Under a servo's circuit board, live joints hang over the bare floor of an aluminium cover and screw heads come within 0.3 mm of it, and something has to keep them from touching it when the car takes a knock. The floor is 37.3 x 16.2 mm with its corners bevelled by 4.2 mm; measured from its centre, a rubber cable sleeve stands on the +x end from x 17.85 mm outward. The supply is at most 8.4 V, the space is closed and warm, and 5,000 covers a year need one each.

With 0.3 mm to share, the insulation has to be thin and must not lift. Polyester film of 0.1 mm leaves 0.2 mm of air under the lowest screw heads, and is ample for 8.4 V. It is stuck to the cover's floor.

The outline follows the floor 0.2 mm inside its walls, so the sheet drops in without curling up at an edge. At the cable's end it stops at x = 17 mm, 0.85 mm short of the sleeve. The two corners there are rounded to 1 mm, so they don't start to peel.

There are no holes or folds, so a simple steel-rule die cuts it in one stroke.

The part in FreeCAD (millimetres):

```python
"""Insulating sheet."""

import math
import FreeCAD as App
import Part
from FreeCAD import Vector

CASE_L = 40.5
CASE_W = 21
COVER_WALL = 1.6
COVER_CORNER = 5
COVER_CORNER_R = 2.1
LEDGE_W = 0.8
SPIGOT_END_X = 16
BAY_WALL = 0.8
SHEET_T, SHEET_INSET = 0.1, 0.2


def upright_edges(slab):
    return [e for e in slab.Edges if e.BoundBox.ZLength > SHEET_T / 2]


def cut_off(slab, x0, x1, radius):
    """What lies between x0 and x1 of a slab, with the new corners rounded."""
    box = Part.makeBox(x1 - x0, 2 * CASE_W, SHEET_T + 2, Vector(x0, -CASE_W, -1))
    piece = slab.common(box).Solids[0]
    corners = [e for e in upright_edges(piece)
               if min(abs(e.CenterOfMass.x - x0), abs(e.CenterOfMass.x - x1)) < 1e-4]
    return piece.makeFillet(radius, corners)


def board_room(inset=0, ledge=0):
    """The pocket of the bottom cover, whose corners pass inside the case screws; a ledge narrows it along both sides."""
    x = CASE_L / 2 - (COVER_WALL + inset)
    y = CASE_W / 2 - (COVER_WALL + inset + ledge)
    c = COVER_CORNER - ledge - inset * (2 - math.sqrt(2))
    points = [
        Vector(x, -y + c, 0),
        Vector(x, y - c, 0),
        Vector(x - c, y, 0),
        Vector(-x + c, y, 0),
        Vector(-x, y - c, 0),
        Vector(-x, -y + c, 0),
        Vector(-x + c, -y, 0),
        Vector(x - c, -y, 0),
    ]
    outline = Part.Face(Part.makePolygon(points + [points[0]]))
    slab = outline.extrude(Vector(0, 0, SHEET_T))
    return slab.makeFillet(COVER_CORNER_R + BAY_WALL - inset, upright_edges(slab))


sheet = cut_off(board_room(SHEET_INSET, LEDGE_W), -CASE_L, SPIGOT_END_X + 1, 1)

result = sheet
Part.show(result)
```
